A robot leg's outer joint is a narrow block that hangs on a pin between two bearings in a fork. The block is much narrower than the space between the bearings. A part on each side must fill the difference and centre the block on its pin. Sixteen a year are needed. Distances run along the pin from the block's centre.

- Block: flat face at 8 mm, with an 18 mm bore right through, which the parts from both sides share.
- Bearing: inner ring's face at 20.4 mm, 15 mm bore, about 17.9 mm outside. The standing outer ring has its face in the same plane and may not be touched.
- Pin: 14.97 mm, slid in last.
- Block and both parts must go into the fork as one unit.
- Load: up to 400 N across the pin at each side, plus the clamping force along it.

To make block and spacers one unit before the pin is in, each spacer is pressed into the block. Its spigot is 18.02 mm in an 18 mm bore and ends 0.5 mm from the centre, so the two spacers never meet and each collar seats on its flat.

The collar is 22 mm across and runs from 8 to 19.4 mm. Its shoulder on the block carries the clamping force. The last millimetre steps down to 17.5 mm, which meets the bearing's inner ring and keeps the collar 1 mm away from the outer one.

The bore is 15.03 mm, 0.06 mm over the pin, so that the pin slides in by hand. It supports the pin over nearly 20 mm: 400 N / (15 × 19.3) = 1.4 MPa. At that pressure 6061-T6 is ample, and the part is turned from bar. Chamfers of 0.3 mm at both ends of the bore lead the pin in.

CAD program (CadQuery, mm):

```python
"""Knuckle spacer. Pressed into the knuckle from each side, so that the three go into the fork as one."""

import math
import cadquery as cq

SLIP = 0.03
LIGHT_PRESS = 0.02
LEAD, SEAT_LEAD = 0.4, 0.3  # lead-in chamfers
KNUCKLE_BEARING = (15, 24, 5)
BEARING_FLANGE = 1.1
NOSE_GAP = 21.5
KNUCKLE_FLAT = 8
SPACER_D = 22
RACE_SHOULDER = 17.5
SPACER_SEAT = 18
SPACER_END = NOSE_GAP - BEARING_FLANGE


def corners(profile):
    """The corners (diameter, z) of a turned profile; a third number chamfers that corner."""
    out = []
    for k, (d, z, *chamfer) in enumerate(profile):
        if not chamfer:
            out.append((d, z))
            continue
        for other in (profile[k - 1], profile[(k + 1) % len(profile)]):
            share = chamfer[0] / math.hypot((other[0] - d) / 2, other[1] - z)
            out.append((d + (other[0] - d) * share, z + (other[1] - z) * share))
    return out


def half_section(profile):
    """Half the section of a turned piece."""
    return cq.Workplane("XZ").polyline([(d / 2, z) for d, z in corners(profile)]).close()


SPACER_BORE, SPACER_STEP = KNUCKLE_BEARING[0] + SLIP, SPACER_END - 1
KNUCKLE_SPACER = [(SPACER_BORE, SPACER_END, SEAT_LEAD), (RACE_SHOULDER, SPACER_END), (RACE_SHOULDER, SPACER_STEP), (SPACER_D, SPACER_STEP, 1),
                  (SPACER_D, KNUCKLE_FLAT, 1), (SPACER_SEAT + LIGHT_PRESS, KNUCKLE_FLAT), (SPACER_SEAT + LIGHT_PRESS, 0.5, LEAD),
                  (SPACER_BORE, 0.5, SEAT_LEAD)]

spacer = half_section(KNUCKLE_SPACER).revolve(360, (0, 0), (0, 1))

result = spacer
```
